- Sets a wait of 0.2 to 1 s on a control card, together with a resistor: 470 nF within 10%, at 12 V.
- Datum: midway between its two 0.8 mm holes, which are 2.5 mm apart, on the card's top face.
- One of the two has a chip beside it, 4.2 mm high. The chip's legs begin 4.2 mm from the line through the holes, its body 4.9 mm. The other has a bead capacitor beside it, 6.6 mm high, which begins 5.1 mm from that line.
- Free height: 13 mm. Other cards slide past above, so lower is better.
- The card is 1.6 mm thick; leads may show up to 2 mm below it.
- The coating must stay out of the holes.
- 400 a year, inserted by hand after these neighbours.

A wait that depends on the capacitance needs a stable part with little leakage, so this is a multilayer ceramic plate, fired and then dipped. It is 5 mm wide, 10.5 mm high and 1.7 mm thick. The width covers both leads with 1 mm to spare on each side.

Upright, it would reach 10.75 mm and fit. I still lean it 35° toward its neighbour, which brings the top down to 9.6 mm and leaves more room for a card sliding past. The plate then hangs over the neighbour's edge, about 1.4 mm clear of the chip or 0.8 mm clear of the bead. That is why it goes in after them.

Corners are rounded by 1 mm and edges by about 0.6 mm, as the dipped coat leaves them. The coat ends just above the card, and the 0.5 mm leads are trimmed 1.3 mm below it.

CAD program (CadQuery, mm):

```python
"""Black capacitor."""

from math import radians, sin
import cadquery as cq

BOARD_T = 1.6
LEAD_D = 0.5
LEAD_OUT = 1.3  # trimmed leads under the board
LEAD_END = -BOARD_T - LEAD_OUT  # every part is drawn with the board's top at z = 0
RADIAL_SPAN, RADIAL_LIFT = 2.5, 0.5
NECK_T = 1.4
PLATE_W, PLATE_H, PLATE_T, PLATE_CORNER, PLATE_LEAN = 5, 10.5, 1.7, 1, 35


def on_leads(body, lean):
    """A dipped body on its two leads, bent over by lean."""
    leads = (
        cq.Workplane("XY", origin=(0, 0, LEAD_END))
        .pushPoints([(-RADIAL_SPAN / 2, 0), (RADIAL_SPAN / 2, 0)])
        .circle(LEAD_D / 2)
        .extrude(RADIAL_LIFT + NECK_T / 2 - LEAD_END)
    )
    return (
        body.translate((0, 0, -LEAD_D / 2))
        .rotate((0, 0, 0), (1, 0, 0), lean)
        .translate((0, 0, RADIAL_LIFT + sin(radians(lean)) * NECK_T / 2))
        .union(leads)
    )


width = PLATE_W
height = PLATE_H
thickness = PLATE_T
corner = PLATE_CORNER
lean = PLATE_LEAN

plate = (
    cq.Workplane("XY")
    .box(width, thickness, height, centered=(True, True, False))
    .edges("|Y")
    .fillet(corner)
    .faces("|Y")
    .edges()
    .fillet(thickness / 3)
)

result = on_leads(plate, lean)
```
